The mains and data connections of a bench instrument need a carrier behind its plastic rear wall. Positions are in mm from the panel's centre, x right as seen from inside, y up.

- Wall: flat inner face with a window from x −42 to 56 and y −16.5 to 16.5. Screw holes for M3 at (±65,0).
- IEC 60320 C14 inlet with switch: body 47.3 x 27.3, centred at x 28, pushed in from outside. Its catches spring out 1.5 behind its flange.
- D-sub 9 socket: shell 17 x 8.5, centred at x −22, fitted from inside, with screws 25 apart.
- Protective earth: an M4 stud at x −52, pointing inward, not to be reached from outside. The panel itself must be earthed through it.
- Housing floor 21 below the centre; a deck 24 above.
- Mains leads are pushed in and pulled out by hand.
- 600 instruments a year, one panel each.

The panel has to hold two connectors against plugging and give a sound earth. Stainless sheet does both: it needs no paint, so the earth terminal meets bare metal. Laser cutting makes all the openings in the flat, with no tool to pay for at 600 a year.

The sheet is 1.5 mm thick because the inlet's catches grip that thickness. Thicker sheet would stop them springing out.

The panel is 144 x 40 mm. The inlet's 47.5 x 27.5 mm opening leaves only 6.25 mm above and below, which would flex as a plug goes in. Flanges 10 mm deep, bent inward along both long edges, stiffen these strips and stay between floor and deck.

The earth stud is pressed into a 4 mm hole, 10 mm beyond the window's edge, so the plastic wall covers its outer end. The panel's two fixing holes, at x ±65, also lie outside the window, where there is wall to clamp.

The part in OpenSCAD (millimetres):

```openscad
// Rear panel.

$fn = 96;
eps = 0.01;

CLEAR = 3.4;

REAR_PANEL = [144, 40];
REAR_T = 1.5;
REAR_FLANGE = 10;
REAR_SCREWS = [[-65, 0], [65, 0]];

// IEC 60320 C14, D-sub 9
INLET_X = 28;
INLET = [47.5, 27.5];
SERIAL_X = -22;
SERIAL = [19, 10.5];
SERIAL_HOLES = 25;
STUD_X = -52;

module rounded(size, r) {
    offset(r = r) offset(delta = -r) square(size, center = true);
}

module pad(size, z0, z1, at = [0, 0], r = 0.5) {
    translate([at[0], at[1], z0])
        linear_extrude(z1 - z0) rounded(size, r);
}

module pillar(d, z0, z1, at = [[0, 0]]) {
    for (p = at)
        translate([p[0], p[1], z0]) cylinder(d = d, h = z1 - z0);
}

// The section of a bent sheet of thickness t and inner radius r.
module channel(width, height, t, r) {
    intersection() {
        difference() {
            translate([0, height])
                rounded([width, 2 * height], r + t);
            translate([0, height])
                rounded([width - 2 * t, 2 * (height - t)], r);
        }
        translate([-width / 2, 0]) square([width, height]);
    }
}

difference() {
    rotate([90, 0, 90])
        linear_extrude(REAR_PANEL[0], center = true)
            channel(REAR_PANEL[1], REAR_FLANGE, REAR_T, REAR_T);
    pad(INLET, -eps, REAR_T + eps, at = [INLET_X, 0], r = 0.5);
    pad(SERIAL, -eps, REAR_T + eps, at = [SERIAL_X, 0], r = 2);
    pillar(CLEAR, -eps, REAR_T + eps, REAR_SCREWS);
    pillar(CLEAR, -eps, REAR_T + eps,
           [for (i = [-1, 1]) [SERIAL_X + i * SERIAL_HOLES / 2, 0]]);
    pillar(4, -eps, REAR_T + eps, [[STUD_X, 0]]);
}
```
